A welding carriage is driven round a steel flange by two wheels on upright axles; we need 600 wheels a year. Take the datum on the axle's line, level with the flange's top face, z up. The flange's rim is 16 mm from the axis and 20 mm deep, hot from welding, with a weld of leg up to 8 mm at its foot. Bolt holes begin 7.5 mm in from the rim.

The wheel is pressed on the rim with 400 N, transmits 2 N m and also carries 100 N downward on the flange. It must climb to its height by itself as it is pressed in.

The axle is 10 mm, with a 3 by 3 by 10 key centred at z 3, standing out 1.2 mm. Below z -3.5 it is threaded M8 and ends at z -13. A 6200 bearing's inner ring, 16.4 mm across its shoulder, waits at z 9. A cover at z 6 has a 22 mm opening.

Heat rules out a rubber tyre, so the wheel grips with steel: 16MnCr5, turned, knurled on the tread and case-hardened.

The axis fixes the tread at 32 mm. It ends at z -9, which clears the weld. Over it a shoulder carries the downward load on a land 1.5 mm wide, at the flange's very edge and well short of the bolt holes. Beyond the land the shoulder rises as a 20 degree cone to 46 mm, and this lifts the wheel into place as it is pressed in.

A relief 2 mm high between tread and shoulder keeps the flange's corner off the root. Its floor has a 0.5 mm radius against cracking in the quench.

A 16 mm hub passes through the cover to the bearing's inner ring. Below, a 22 mm recess takes the washer and M8 nut. The bore has a 3 mm keyway, 1.4 deep.

The model, in CadQuery:

```python
"""Drive wheel."""

import math
import cadquery as cq

FLANGE_T = 20
BASE_T = 12
DECK = 76  # top of the base plate
CASE_H = 26
CASE_TOP = DECK - BASE_T
CASE_BOTTOM = CASE_TOP - CASE_H
TREAD_D = 32
WHEEL_SHOULDER_D = 46
WHEEL_SHOULDER_T = 5
TREAD_BOTTOM = 11
SHOULDER_LAND, SHOULDER_CONE = 1.5, 20  # a shoulder rolls on the flange's very edge, and its cone lifts it there as the wheel is pressed in
WHEEL_BOTTOM, WHEEL_RECESS_D, WHEEL_FLOOR = TREAD_BOTTOM - 1, 22, 15.6
HUB_D = 16
AXLE_D = 10
KEY_W = 3
KEY_WAY = 1.4
AXLE_BEARING = (10, 30, 9, 16.4)  # 6200-2RS: bore, outside, width, inner ring's shoulder
LOWER_BEARING_Z = CASE_BOTTOM - AXLE_BEARING[2]
RELIEF_R = 0.5


def tan(degrees):
    return math.tan(math.radians(degrees))


def turned(*outline):
    """Revolves a half section of (diameter, z) corners about z."""
    return cq.Workplane("XZ").polyline([(d / 2, z) for d, z in outline]).close().revolve(360, (0, 0, 0), (0, 1, 0))


def round_relief(piece, d, z):
    """Rounds the floor of the relief under a shoulder, so that it doesn't crack in the quench."""
    return (
        piece.edges("%CIRCLE")
        .filter(lambda edge: abs(edge.radius() - d / 2) < 0.01 and abs(edge.Center().z - z) < 2.01)
        .fillet(RELIEF_R)
    )


def keyway(z0, z1):
    return cq.Workplane("XY", origin=(0, 0, z0)).box(AXLE_D / 2 + KEY_WAY, KEY_W, z1 - z0, centered=(False, True, False))


def shoulder(tread, rim, face):
    """Corners of a half section, from the relief over a tread, by the land that rides on the face, up the cone to the rim."""
    land = tread + 2 * SHOULDER_LAND
    return [(tread, face - 2), (tread - 2, face - 2), (tread - 2, face), (land, face), (rim, face + (rim - land) / 2 * tan(SHOULDER_CONE))]


def make_drive_wheel():
    """z = 0 is at the flange's foot, 20 below the brief's datum. The knurled tread grips the rim; the shoulder rides on the flange's edge."""
    top = FLANGE_T + WHEEL_SHOULDER_T
    wheel = turned(
        (WHEEL_RECESS_D, WHEEL_BOTTOM), (TREAD_D - 2, WHEEL_BOTTOM), (TREAD_D, TREAD_BOTTOM), *shoulder(TREAD_D, WHEEL_SHOULDER_D, FLANGE_T),
        (WHEEL_SHOULDER_D, top - 0.5), (WHEEL_SHOULDER_D - 1, top), (HUB_D, top), (HUB_D, LOWER_BEARING_Z),
        (AXLE_D + 0.8, LOWER_BEARING_Z), (AXLE_D, LOWER_BEARING_Z - 0.4), (AXLE_D, WHEEL_FLOOR), (WHEEL_RECESS_D, WHEEL_FLOOR),
    )
    wheel = round_relief(wheel, TREAD_D - 2, FLANGE_T)
    return wheel.cut(keyway(WHEEL_FLOOR, LOWER_BEARING_Z))


result = make_drive_wheel()
```
